When a driverless vehicle parks over its dock, two sliding contacts under its floor meet sprung pads and charge the 44 V battery. Design the contact.

- It is held against an insulating block, 30 mm wide and 64 mm long, by M4 countersunk screws 15 mm before and behind the centre.
- A brass post with an M6 thread stands on its upper face at the centre and carries the current away, up to 100 A.
- The vehicle may arrive from either end. A pad stands higher than the contact's sliding face, but by less than 5 mm, since the vehicle's nose and front floor pass over it at that height. It must be pressed down smoothly.
- The vehicle's floor is 20 mm above the contact's upper face.
- Pads press with about 50 N and rub at every docking; nothing may catch them.
- 200 a year, in dusty halls, without a press tool.

It has to conduct and slide, so the contact is a small ski of 5 mm copper, laser cut, bent and nickel plated against wear and tarnish.

The flat sole is 26 mm wide and 66 mm long. Both ends rise at 25°, because the vehicle comes from either side. Each ramp lifts its tip about 10 mm above the sliding face, twice the 5 mm that a pad must stay under. The tips stay 10 mm below the floor, and their corners are rounded by 6 mm.

All screws are countersunk from below, so the pad meets no edge. The M6 head needs 3.4 mm of depth, which 5 mm sheet gives with 1.6 mm to spare. This screw pulls the post straight onto the copper, so the current crosses a metal joint. The two M4 screws only hold the ski to its block.

Even across an M4 countersink about 100 mm² of copper remain, so 100 A give 1 A/mm².

CAD program (CadQuery, mm):

```python
"""Charging contact."""

import math
import cadquery as cq

SUNK = {4: 4.8, 5: 5.5, 6: 6.6, 8: 9}  # the hole under a countersink
SUNK_HEAD = 2.24  # ISO 10642 head, in diameters
CONTACT_W = 26
CONTACT_T = 5
CONTACT_RAMP = 25
CONTACT_BLOCK = (30, 64, 20)
CONTACT_HOLES = [(0, -15), (0, 15)]


def countersink(body, places, size):
    """Countersunk through holes from the underside."""
    return (
        body.faces("<Z").workplane(origin=(0, 0, 0))
        .pushPoints(places)
        .cskHole(SUNK[size], SUNK_HEAD * size, 90)
    )


w, half = CONTACT_W / 2, CONTACT_BLOCK[1] / 2 + 1
ramp = math.radians(CONTACT_RAMP)
along = (22 * math.cos(ramp), 22 * math.sin(ramp))


def bend(radius, angle):
    """A point (y, z) on the bend between the sole and the ramp."""
    return half + radius * math.sin(angle), CONTACT_T - radius * math.cos(angle)


p = (
    cq.Workplane("YZ")
    .moveTo(0, -CONTACT_T)
    .lineTo(half, -CONTACT_T)
    .threePointArc(bend(2 * CONTACT_T, ramp / 2), bend(2 * CONTACT_T, ramp))
    .line(*along)
    .line(-CONTACT_T * math.sin(ramp), CONTACT_T * math.cos(ramp))
    .lineTo(*bend(CONTACT_T, ramp))
    .threePointArc(bend(CONTACT_T, ramp / 2), (half, 0))
    .lineTo(0, 0)
    .close()
    .extrude(w, both=True)
    .faces(">Y").edges("not |X").fillet(6)
)
p = p.mirror("XZ", union=True)
p = countersink(p, [(0, 0)], 6)
p = countersink(p, CONTACT_HOLES, 4)

result = p
```
